Under a robot's base, a round steel cover closes the cable room. A greased, braided cable loop lies just above it and creeps over it each time the robot swings. The loop needs a better surface to slide on.

- Cover: 338 mm across and 2 mm thick, with twelve M5 button-head screws on a 322 mm circle.
- A rubber gasket with a 300 mm opening, 2.4 mm thick when tightened, seals against the casting above.
- All of this sits in a recess 9 mm deep. The screw heads, 2.75 mm high, must not touch the floor.
- Water may stand under the base; the room must stay dry.
- Make 300 a year.

Acetal slides well against a greased braid and takes up hardly any water, so a plain sheet disc does the job. It is laser-cut, with no other work.

The recess sets the thickness. Of its 9 mm, gasket, cover and screw heads take 2.4 + 2 + 2.75 = 7.15 mm, which leaves 1.85. A 1.5 mm sheet fits, with 0.35 mm to spare above the floor.

The disc has the cover's full 338 mm and its twelve holes of 5.5 mm, so the cover's own screws clamp it and it can't creep with the cables. It lies between gasket and cover and has no opening in the middle. The gasket therefore seals directly on the acetal, and water that gets between disc and cover stays outside the room.

The model, in build123d:

```python
"""Sole liner."""

import math
from collections import namedtuple
from typing import NamedTuple
from build123d import *

def sizes(**named):
    return namedtuple("Sizes", named)(**named)


PITCH = {3: 0.5, 4: 0.7, 5: 0.8, 6: 1, 8: 1.25, 10: 1.5, 12: 1.75, 16: 1.5}  # M16 is a fine thread
TAP_DRILL = {3: 2.5, 4: 3.3, 5: 4.2, 6: 5, 8: 6.8, 10: 8.5, 12: 10.2, 16: 14.5}
CLEARANCE = {3: 3.4, 4: 4.5, 5: 5.5, 6: 6.6, 8: 9, 10: 11, 12: 13.5, 16: 18}
DRILL_POINT = 140
SOLE_COVER, SOLE_RECESS = sizes(diameter=338, thick=2, circle=322, opening=300), 9
SOLE_LINER = 1.5  # the harness's loop slides on it


def polar(radius, angle, about=(0, 0)):
    return about[0] + radius * math.cos(math.radians(angle)), about[1] + radius * math.sin(math.radians(angle))


def circle(diameter, count, start=0):
    return tuple(polar(diameter / 2, start + 360 * k / count) for k in range(count))


def down(z, x=0, y=0):
    return Plane((x, y, z), (1, 0, 0), (0, 0, -1))


def outline(points, plane=Plane.XY, radius=0):
    """A polygon; a corner's third number, or else radius, rounds it."""
    with BuildSketch(plane) as sketch:
        with BuildLine():
            radii = [p[2] if len(p) > 2 else radius for p in points]
            if any(radii):
                FilletPolyline([p[:2] for p in points], radius=radii, close=True)
            else:
                Polyline([p[:2] for p in points], close=True)
        make_face()
    face = sketch.sketch.face()
    return face if face.normal_at().dot(plane.z_dir) > 0 else -face


def turned(points):
    """A half section of (radius, z) points, revolved about Z."""
    with BuildPart() as part:
        revolve(outline(points, Plane.XZ), Axis.Z)
    return part.part


def put(shape, *places, mode=Mode.ADD):
    with Locations(*places):
        add(shape, mode=mode)


def point(diameter):
    return diameter / 2 / math.tan(math.radians(DRILL_POINT / 2))


class Tapped(NamedTuple):
    """Tapped holes, drilled three pitches past the thread, or on to the depth of a port."""

    plane: Plane
    spots: tuple
    thread: int
    depth: float
    port: float = 0

    @property
    def drilled(self):
        return self.port or self.depth + 3 * PITCH[self.thread]

    def tool(self):
        major, core = self.thread / 2, TAP_DRILL[self.thread] / 2
        return turned([(0, 1), (major, 1), (major, -self.depth), (core, -self.depth), (core, -self.drilled), (0, -self.drilled - point(2 * core))])


def places(feature, lift=0):
    """Where each of a feature's holes lies, lift above its plane."""
    return [feature.plane.location * Pos(x, y, lift) for x, y in feature.spots]


def machine(*features):
    for feature in features:
        put(feature.tool(), *places(feature), mode=Mode.SUBTRACT)


BASE_COVER = Tapped(down(SOLE_RECESS), circle(SOLE_COVER.circle, 12, 15), 5, 9.5)


def holes(diameter, spots):
    with Locations(*spots):
        Circle(diameter / 2, mode=Mode.SUBTRACT)


def plate(sketch, thick, *features):
    with BuildPart() as part:
        extrude(sketch, thick, dir=(0, 0, 1))
        machine(*features)
    return part.part


def sole_flat(gasket=False):
    with BuildSketch() as sketch:
        Circle(SOLE_COVER.diameter / 2)
        if gasket:
            holes(SOLE_COVER.opening, [(0, 0)])
        holes(CLEARANCE[5], BASE_COVER.spots)
    return sketch.sketch


result = plate(sole_flat(), SOLE_LINER)
```
